This is the bottom plate of a welded mine rail, 3455 mm long, on which a hoist trolley runs. Datum: mid-length, centre line, underside; dimensions in mm.

- Web, 12 thick, joins the top face on the centre line.
- On the top face, each side: a wheel strip from 34 to 54 off centre, and a toothed rack from 54 to 118. Both are full length, touch each other and must stay clear on top.
- Each wheel presses with 4 kN, 44 off centre.
- Trolley plates pass outside, 244 apart.
- Rollers run underneath, 98 to 110 off centre.
- Buffer brackets hang below on M10 screws at x = ±1687.5 and ±1712.5, y = ±96. They lie against the underside from x = ±1657.5 to the ends, over the full width.
- Two 12 mm inductive sensors, range 5, face the +y edge from y = 120.5, centred 4 above the underside. They must see steel during travel, but none when they reach x = −1606.5 and x = 973.5.
- Coal mine, damp. 40 a year.

The plate needs bending strength beside the web, clean lanes above and below, and two places where a sensor loses its edge. I laser-cut it from 12 mm S355. A wheel's 4 kN acts 38 mm from the web; spread over 76 mm that gives 83 MPa.

A width of 236 leaves 4 mm to each trolley plate. Rack and strip touch, so the seam between them can't be welded from above. Instead, four rows of twelve 20 mm holes at 298 pitch take plug welds from below, at 48 and 86 mm off centre. The outer rows end at 96.5 with their chamfer, clear of the roller lane.

A plug weld needs the plate's thickness plus 8, so 20 mm here; a 16 mm hole is 4 mm too narrow for the torch to fuse the root all round. Under the middle of the wheel strip, at 44, a 20 mm hole would be as wide as the strip, and the weld would melt its free edge. At 48 it leaves 4 mm of strip beyond the hole there, and reaches 4 mm under the rack. The end welds stop at x = ±1649.5, 8 mm short of the brackets; at 300 pitch they would reach 3 mm under them, and a proud weld would keep a bracket from lying flat.

Two notches in the +y edge, 40 long and 8 deep, put the flange 10.5 mm from a sensor that reaches 5; the rack above stays nearer, so the switching must be tested. They stop at 110, the roller's outer edge. The M10 bracket holes are tapped through the full 12 mm. The outline's edges are broken 0.5, since hands meet them.

The model, in CadQuery:

```python
"""Lower flange."""

import math
import cadquery as cq

NEAR, FAR = 1, -1
SIDES = (NEAR, FAR)
EDGE_BREAK = 0.5  # chamfer on the cut edges of plates that are too large to tumble


def corners(half_x, half_y, centre=(0, 0)):
    return [(centre[0] + i * half_x, centre[1] + j * half_y) for i in (-1, 1) for j in (-1, 1)]


RAIL_MID = 480
RAIL_WIDTH = 236
FOOT_T = 12
RACK_MODULE = 5
RACK_TEETH = 220
RACK_PITCH = math.pi * RACK_MODULE
RAIL_L = math.floor(RACK_TEETH * RACK_PITCH)
RACK_W = 64
TRACK_W = 20
RACK_SPAN = RAIL_WIDTH / 2 - RACK_W, RAIL_WIDTH / 2
TRACK = RACK_SPAN[0] - TRACK_W, RACK_SPAN[0]
PLUG_WELD_D, PLUG_WELD_PITCH, PLUG_WELDS_A_ROW = FOOT_T + 8, 298, 12  # under each rack and track strip; the torch needs 8 more than the plate's thickness, and the pitch keeps the end welds clear of the brackets
PLUG_WELD_ROWS = sum(RACK_SPAN) / 2, TRACK[0] + 4 + PLUG_WELD_D / 2  # the inner row leaves 4 of the track strip at its free edge
BRACKET_LEG = 70
BRACKET_HOLES = corners(12.5, 96, (42.5, 0))
BUFFER_H = 30
BUFFER_FACE = RAIL_L / 2 - BRACKET_LEG - BUFFER_H
NOTCH_L, NOTCH_DEPTH, NOTCH_R, NOTCH_LEAD = 40, 8, 5, 10  # the limit switches lose the flange's edge here
LOBES = [(-82, 34), (-115, 1), (-115, -66), (-60, -72), (70, -72), (110, -62), (110, 0), (72, 36)]
SWITCHES = [(-94, 4), (92, 4)]
IDLE_X = 673
IDLE_W = 146
TRAVEL_RANGE = RAIL_MID - BUFFER_FACE - LOBES[1][0], RAIL_MID + BUFFER_FACE - IDLE_X - IDLE_W / 2

NOTCHES = [SWITCHES[0][0] + TRAVEL_RANGE[0] + NOTCH_LEAD - RAIL_MID, SWITCHES[1][0] + TRAVEL_RANGE[1] - NOTCH_LEAD - RAIL_MID]
BUFFER_SCREWS = [(k * (RAIL_L / 2 - BRACKET_LEG + x), y) for k in (-1, 1) for x, y in BRACKET_HOLES]
PLUG_WELDS = [(PLUG_WELD_PITCH * (k - (PLUG_WELDS_A_ROW - 1) / 2), side * row) for side in SIDES for row in PLUG_WELD_ROWS for k in range(PLUG_WELDS_A_ROW)]

notches = (
    cq.Workplane("XY")
    .pushPoints([(x, RAIL_WIDTH / 2) for x in NOTCHES])
    .rect(NOTCH_L, 2 * NOTCH_DEPTH)
    .extrude(FOOT_T)
    .edges("|Z")
    .fillet(NOTCH_R)
)

flange = (
    cq.Workplane("XY")
    .rect(RAIL_L, RAIL_WIDTH)
    .extrude(FOOT_T)
    .cut(notches)
    .faces("|Z")
    .edges()
    .chamfer(EDGE_BREAK)
)
# the welds fill these, but are not drawn
flange = (
    flange.faces(">Z")
    .workplane(origin=(0, 0, FOOT_T))
    .pushPoints(PLUG_WELDS)
    .hole(PLUG_WELD_D)
    .faces("<Z")
    .edges(cq.selectors.RadiusNthSelector(-1))
    .chamfer(EDGE_BREAK)
)
flange = flange.faces(">Z").workplane(origin=(0, 0, FOOT_T)).pushPoints(BUFFER_SCREWS).hole(10)  # M10

result = flange
```
